This plate closes the top of a six-armed drone frame and carries its battery and electronics. 300 a year, used outdoors.

Datum: frame centre, x right, y rearward.
- Six arm pivots at radius 97 mm, every 60° from +x. A 24 mm button rises flush with the plate at each.
- Round each pivot, four M3 screws at ±14 mm radially and ±15.5 mm across.
- M3 posts at (±56, 0), (±11, 101), (±11, 113.5) and (±10, −126.5).
- Flight controller: 30.5 mm square, M3, at the centre.
- Three panel connectors at x = −20, 0 and 20, y = −106.5; bodies 9 × 22 mm, rounded at the rear, M2.5 screws 33 mm apart along y.
- 25 mm battery straps, cable ways, and places for M3 masts.
- Loads: 15 N battery; at any pivot, 250 N level or 28 N m of twist.
- Propellers sweep to 200 mm from the centre.

The loads lie mostly in the plate's own plane, so a flat sheet suits: 2 mm phenolic laminate, routed and drilled. A locked arm's 28 N m reaches the plate through four screws 20.9 mm from the pivot, about 335 N each. On 3 × 2 mm of hole wall that is 56 MPa.

Six lobes reach out to 119 mm to surround the outboard screws at 111 mm. The flanks between them are cut back to 99.5 mm to save weight. A tab at each end carries the end posts, and the connectors reach into the front one. The whole stays well inside the propellers' sweep.

Each button has a 25 mm opening, 0.5 mm clear all round. Laminate holds threads poorly, so the connector screws get 4.6 mm holes for knurled press nuts. Strap slots 31 mm long stand in pairs at x = ±18 and ±78 mm. Three crosses of M3-wide slots let a mast be shifted. Round ports and a centre slot pass cables.

The part in CadQuery (millimetres):

```python
"""Top plate."""

from math import cos, radians, sin, sqrt
import cadquery as cq

PIVOT_R = 97
ARMS = [("right", 0, 1), ("rear right", 60, -1), ("rear left", 120, 1),
        ("left", 180, -1), ("front left", 240, -1), ("front right", 300, 1)]  # name, bearing, sense of fold
M3_CLEAR = 3.2
PLATE_T = 2
LOBE_R, LOBE_W, LOBE_CORNER = 119, 37, 1.5
FLANK_R, FLANK_BLEND = 99.5, 35
SHOULDER_Y = 111
NOTCH_X, NOTCH_Y, NOTCH_W = 30, 107, 4.5
REAR_TAB_Y, REAR_TAB_W, REAR_TAB_CORNER = 121, 58, 2.5
FRONT_TAB_Y, FRONT_TAB_W, FRONT_TAB_CORNER = -131, 57, 4
ROOT_U, ROOT_V = 14, 15.5
DISC_OPENING_D = 25
BOARD_PITCH = 30.5  # flight controller pattern, 30.5 x 30.5, M3
CENTRE_SLOT = (32, 8.5)
PORT_D, PORT_X, PORT_Y = 22, 48, 41.5
STRAP_L = 31
STRAP_SLOTS = [(18, 5), (78, 6)]  # x, width
LEAD_SLOT_X, LEAD_SLOT, LEAD_SLOT_CORNER = 31.5, (9, 30.5), 3
SIDE_CROSS_X, REAR_CROSS_Y = 56, 75.5
CROSS_FROM, CROSS_TO, CROSS_SHORT_TO, CROSS_W = 8, 18.5, 16.5, 3.2
REAR_HOLE_X, REAR_HOLE_Y, REAR_HOLE_D = 16, 116.5, 3
REAR_POST_X, REAR_POST_YS = 11, (101, 113.5)
FRONT_POST_X, FRONT_POST_Y = 10, -126.5
PLUG_PITCH, PLUG_Y, PLUG_SLOT, PLUG_CORNER, PLUG_NUT_PITCH = 20, -106.5, (9.5, 23), 1.5, 33
PRESS_NUT_HOLE_D = 4.6


def polar(angle, r, v=0):
    """The point r along a bearing and v to its left."""
    c, s = cos(radians(angle)), sin(radians(angle))
    return (r * c - v * s, r * s + v * c)


def both_sides(x, y):
    return [(x, y), (-x, y)]


def corners_near(body, points):
    uprights = body.edges("|Z")
    return body.newObject(
        [uprights.edges(cq.selectors.NearestToPointSelector((x, y, PLATE_T / 2))).val() for x, y in points]
    )


PIVOTS = [polar(a, PIVOT_R) for _, a, _ in ARMS]
ROOT_SPACERS = [polar(a, PIVOT_R - ROOT_U, v) for _, a, _ in ARMS for v in (-ROOT_V, ROOT_V)]
SEAT_SCREWS = [polar(a, PIVOT_R + ROOT_U, v) for _, a, _ in ARMS for v in (-ROOT_V, ROOT_V)]
PLATE_SPACERS = [*both_sides(SIDE_CROSS_X, 0), *(p for y in REAR_POST_YS for p in both_sides(REAR_POST_X, y))]
FRONT_POSTS = both_sides(FRONT_POST_X, FRONT_POST_Y)
TOP_SCREWS = PLATE_SPACERS + FRONT_POSTS
PLUGS = [(k * PLUG_PITCH, PLUG_Y) for k in (-1, 0, 1)]
PRESS_NUTS = [(x, y + k * PLUG_NUT_PITCH / 2) for x, y in PLUGS for k in (-1, 1)]


def centre_blank():
    """Six lobes, hollow flanks between them, and a notched tab at each end."""
    lobe = LOBE_W / 2
    out, along = polar(-30, LOBE_R, lobe)
    flat = -along - sqrt(FLANK_BLEND**2 - (FLANK_R + FLANK_BLEND - out) ** 2)
    shoulder = ((LOBE_R - SHOULDER_Y * sin(radians(60))) / cos(radians(60)), SHOULDER_Y)
    notch_lip = (NOTCH_X + NOTCH_W, SHOULDER_Y)
    notch_mid = (NOTCH_X + NOTCH_W / 2, NOTCH_Y - NOTCH_W / 2)
    # The right half, from the front tab round to the rear tab
    half = (
        cq.Workplane("XY")
        .moveTo(0, FRONT_TAB_Y)
        .lineTo(FRONT_TAB_W / 2, FRONT_TAB_Y)
        .lineTo(NOTCH_X, -NOTCH_Y)
        .threePointArc((notch_mid[0], -notch_mid[1]), (NOTCH_X + NOTCH_W, -NOTCH_Y))
        .lineTo(notch_lip[0], -notch_lip[1])
        .lineTo(shoulder[0], -shoulder[1])
        .lineTo(*polar(-60, LOBE_R, lobe))
        .radiusArc(polar(-30, FLANK_R, -flat), FLANK_BLEND)
        .lineTo(*polar(-30, FLANK_R, flat))
        .radiusArc((LOBE_R, -lobe), FLANK_BLEND)
        .lineTo(LOBE_R, lobe)
        .radiusArc(polar(30, FLANK_R, -flat), FLANK_BLEND)
        .lineTo(*polar(30, FLANK_R, flat))
        .radiusArc(polar(60, LOBE_R, -lobe), FLANK_BLEND)
        .lineTo(*shoulder)
        .lineTo(*notch_lip)
        .lineTo(NOTCH_X + NOTCH_W, NOTCH_Y)
        .threePointArc(notch_mid, (NOTCH_X, NOTCH_Y))
        .lineTo(REAR_TAB_W / 2, REAR_TAB_Y)
        .lineTo(0, REAR_TAB_Y)
        .close()
        .extrude(PLATE_T)
    )
    lobe_corners = [(LOBE_R, lobe), polar(60, LOBE_R, -lobe), shoulder, notch_lip]
    half = corners_near(half, [(x, k * y) for x, y in lobe_corners for k in (1, -1)]).fillet(LOBE_CORNER)
    half = corners_near(half, [(REAR_TAB_W / 2, REAR_TAB_Y)]).fillet(REAR_TAB_CORNER)
    half = corners_near(half, [(FRONT_TAB_W / 2, FRONT_TAB_Y)]).fillet(FRONT_TAB_CORNER)
    return half.mirror("YZ", union=True)


plate = (
    centre_blank()
    .faces(">Z")
    .workplane(origin=(0, 0, 0))
    .pushPoints(PIVOTS)
    .hole(DISC_OPENING_D)
    .rarray(2 * PORT_X, 2 * PORT_Y, 2, 2)
    .hole(PORT_D)
    .pushPoints([(0, 0)])
    .slot2D(*CENTRE_SLOT, angle=90)
    .cutThruAll()
)
for x, width in STRAP_SLOTS:
    plate = plate.rarray(2 * x, 2 * PORT_Y, 2, 2).slot2D(STRAP_L, width, angle=90).cutThruAll()

lead_slots = (
    cq.Workplane("XY")
    .pushPoints(both_sides(LEAD_SLOT_X, 0))
    .rect(*LEAD_SLOT)
    .extrude(PLATE_T)
    .edges("|Z")
    .fillet(LEAD_SLOT_CORNER)
)
plate = plate.cut(lead_slots)

# Three crosses for masts and dampers; the side ones are shorter toward the middle
for x, y, inward in ((SIDE_CROSS_X, 0, 180), (-SIDE_CROSS_X, 0, 0), (0, REAR_CROSS_Y, None)):
    for angle in range(0, 360, 90):
        reach = CROSS_SHORT_TO if angle == inward else CROSS_TO
        dx, dy = polar(angle, (CROSS_FROM + reach) / 2)
        plate = plate.pushPoints([(x + dx, y + dy)]).slot2D(reach - CROSS_FROM, CROSS_W, angle=angle).cutThruAll()

# Three keyed slots for panel connectors
width, length = PLUG_SLOT
plug = (
    cq.Workplane("XY")
    .moveTo(-width / 2, -length / 2)
    .lineTo(width / 2, -length / 2)
    .lineTo(width / 2, (length - width) / 2)
    .threePointArc((0, length / 2), (-width / 2, (length - width) / 2))
    .close()
    .extrude(PLATE_T)
    .edges("|Z and <Y")
    .fillet(PLUG_CORNER)
)
for x, y in PLUGS:
    plate = plate.cut(plug.translate((x, y, 0)))

result = (
    plate.pushPoints([*ROOT_SPACERS, *SEAT_SCREWS, *TOP_SCREWS, (0, REAR_CROSS_Y)])
    .hole(M3_CLEAR)
    .rarray(BOARD_PITCH, BOARD_PITCH, 2, 2)
    .hole(M3_CLEAR)
    .pushPoints(both_sides(REAR_HOLE_X, REAR_HOLE_Y))
    .hole(REAR_HOLE_D)
    .pushPoints(PRESS_NUTS)
    .hole(PRESS_NUT_HOLE_D)
)
```
